The flywheel of an 18 kW, 2,200 rpm diesel needs a pulley for five XPA belts: one at 10 mm from the flywheel's face for a generator, and four at 25, 40, 55 and 70 mm that drive a 208 mm drum at about half the engine's speed. The flywheel offers a 20 mm spigot, 12 mm long, and four M8 threads, 20 mm deep, on a 44 mm circle. The torque is 78 N m, the belts accept pulleys from 80 mm upwards, and dealers must be able to change the pulley from outside; 300 a year.

Half speed from a 208 mm drum calls for about 106 mm outside diameter. That is a datum diameter of 100.5 mm, well over the belts' 80 mm minimum. At 78 N m the belts pull with 1,550 N between them.

The five SPA grooves are 13.8 mm deep, with the 34 degree angle of small pulleys, and leave a core of 78.4 mm. The screws must reach the flywheel through it. I bore it out to 64 mm from the front and leave a 14 mm web at the flywheel, so short M8 screws do, and a hex key reaches them from outside. The rim under the grooves is then 7.2 mm thick.

The web's 20 mm bore centres on the spigot, and friction carries the torque: four screws at about 17 kN and a coefficient of 0.15 hold 220 N m on their circle. Cast iron wears well against belts and cuts cleanly. Turning it from continuous-cast bar avoids a pattern for so small a part.

The model, in CadQuery:

```python
"""Engine pulley. Its axis is z, which points away from the engine; the flywheel's face is at z = 202."""

import math
import cadquery as cq

EDGE = 0.5
CLEAR = {3: 3.4, 4: 4.5, 5: 5.5, 6: 6.6, 8: 9, 10: 11, 12: 13, 16: 17.5, 20: 22}
FLYWHEEL = (360, 150, 202)
BELT_TOP = 12.7
GROOVE_DEEP = 13.8
GROOVE_STEP = 15
GROOVE_EDGE = 10
GROOVES = [FLYWHEEL[2] + GROOVE_EDGE + GROOVE_STEP * k for k in range(5)]
ENGINE_PULLEY_D = 106
PULLEY_FACE = GROOVES[-1] + GROOVE_EDGE


def vee(outer, z):
    """An SPA groove, as points of a section: 34 degrees on small pulleys and 38 on large ones."""
    root = BELT_TOP / 2 - GROOVE_DEEP * math.tan(math.radians(17 if outer < 124 else 19))
    r = outer / 2
    return [(r, z - BELT_TOP / 2), (r - GROOVE_DEEP, z - root), (r - GROOVE_DEEP, z + root), (r, z + BELT_TOP / 2)]


BACK = FLYWHEEL[2]
WEB = 14
BORE_R = 20 / 2
RECESS_R = 64 / 2
RIM_R = ENGINE_PULLEY_D / 2

# Half section (radius, z), with the outside corners broken by EDGE
ENGINE_PULLEY = [
    (BORE_R, BACK + EDGE),
    (BORE_R + EDGE, BACK),
    (RIM_R - EDGE, BACK),
    (RIM_R, BACK + EDGE),
    *[p for z in GROOVES for p in vee(ENGINE_PULLEY_D, z)],
    (RIM_R, PULLEY_FACE - EDGE),
    (RIM_R - EDGE, PULLEY_FACE),
    (RECESS_R + EDGE, PULLEY_FACE),
    (RECESS_R, PULLEY_FACE - EDGE),
    (RECESS_R, BACK + WEB),
    (BORE_R + EDGE, BACK + WEB),
    (BORE_R, BACK + WEB - EDGE),
]

result = (
    cq.Workplane("XZ")
    .polyline(ENGINE_PULLEY)
    .close()
    .revolve(360, (0, 0, 0), (0, 1, 0))
    # Screw holes through the web
    .copyWorkplane(cq.Workplane("XY", origin=(0, 0, BACK)))
    .polarArray(44 / 2, 45, 360, 4)
    .circle(CLEAR[8] / 2)
    .cutBlind(WEB)
)
```
